Two glazed doors hang from a steel track across the front of a cabinet. This board carries the track. We build 3,000 cabinets a year, one board in each.

It stands on the cabinet's ceiling board, under the top board 124 mm higher, between side walls 1,232 mm apart. Measure x from the middle and z from the ceiling's upper face. Each side wall has a cam bolt at z = 92 and an 8 mm dowel at z = 28. The ceiling has 8 mm dowels at x = ±135 and ±405. Cams are 15 mm, with 34 mm reach.

Five M6 bolts hold the track at x = 0, ±270 and ±540, z = 20. They pass through from the front, with 25 mm washers on both faces, and are tightened to 4 Nm. The doors weigh 54 N each and hang 24 mm in front of the board. Their axle ends pass 3.5 mm from its front face.

Clamping loads this board more than the doors do. At 4 Nm an M6 bolt pulls about 3.3 kN, and on the 457 mm² under a 25 mm washer that is 7 MPa, below the 10 I allow on the face of MDF. Both doors together twist it with only 108 N x 24 mm, or 2.6 Nm.

So I use 18 mm MDF, 1,232 x 124 mm, which also fits the cams. It fills the height, and its upper edge props the top board.

The bolt holes are 6.6 mm, for easy fitting. They lie 20 mm above the lower edge, while the dowel holes rise 19 mm from that edge, so the two would run into each other if they shared an x. The dowels stand midway between bolts, 135 mm from each. The cam pockets open on the rear face, which keeps the front flat where the axles pass.

The model, in OpenSCAD:

```openscad
/*
Header. The origin is at the board's centre, 62 mm above the ceiling's upper face; the front faces -Y.

HEIGHT, CEILING_Z and TRACK_Z are measured from the floor.
*/

$fn = 96;

HEIGHT = 2010;
THICK = 25;
BOARD = 18;
OPENING = 577;  // to the inner edge of the front posts
POST_W = 75;
CEILING_Z = 1843;
OUTER = OPENING + POST_W;
SIDE_OUT = OUTER - BOARD;
SIDE_IN = SIDE_OUT - BOARD;
HUTCH_UNDER = HEIGHT - THICK;
LOFT_Z = CEILING_Z + BOARD;
HEADER_H = HUTCH_UNDER - LOFT_Z;
HEADER_MID = (LOFT_Z + HUTCH_UNDER) / 2;
CAM_D = 15;
CAM_DEPTH = 13.5;
CAM_REACH = 34;
BOLT_BORE = 8;
DOWEL_D = 8;
EDGE_DEPTH = 19;
HEADER_ROW = [92, 28];  // cam, then dowel
HEADER_DOWELS = [-405, -135, 135, 405];
TRACK_Z = 1881;
TRACK_PITCH = 270;
TRACK_HOLE = 6.6;
SIDES = [-1, 1];

CAM_Z = LOFT_Z + HEADER_ROW[0] - HEADER_MID;
DOWEL_Z = LOFT_Z + HEADER_ROW[1] - HEADER_MID;

EPS = 0.01;

// blind hole going up from z = 0, open at the bottom
module bore(d, depth) {
    translate([0, 0, -EPS])
        cylinder(d = d, h = depth + EPS);
}

module header() {
    difference() {
        cube([2 * SIDE_IN, BOARD, HEADER_H], center = true);

        // dowel holes in the bottom edge
        for (x = HEADER_DOWELS)
            translate([x, 0, -HEADER_H / 2])
                bore(DOWEL_D, EDGE_DEPTH);

        // dowel and bolt holes in the ends
        for (s = SIDES) {
            translate([s * SIDE_IN, 0, DOWEL_Z])
                rotate([0, -s * 90, 0])
                    bore(DOWEL_D, EDGE_DEPTH);
            translate([s * SIDE_IN, 0, CAM_Z])
                rotate([0, -s * 90, 0])
                    bore(BOLT_BORE, CAM_REACH);
        }

        // cam pockets in the back face
        for (s = SIDES)
            translate([s * (SIDE_IN - CAM_REACH), BOARD / 2, CAM_Z])
                rotate([90, 0, 0])
                    bore(CAM_D, CAM_DEPTH);

        // track bolt holes
        for (i = [-2:2])
            translate([i * TRACK_PITCH, 0, TRACK_Z - HEADER_MID])
                rotate([90, 0, 0])
                    cylinder(d = TRACK_HOLE, h = 2 * BOARD, center = true);
    }
}

header();
```
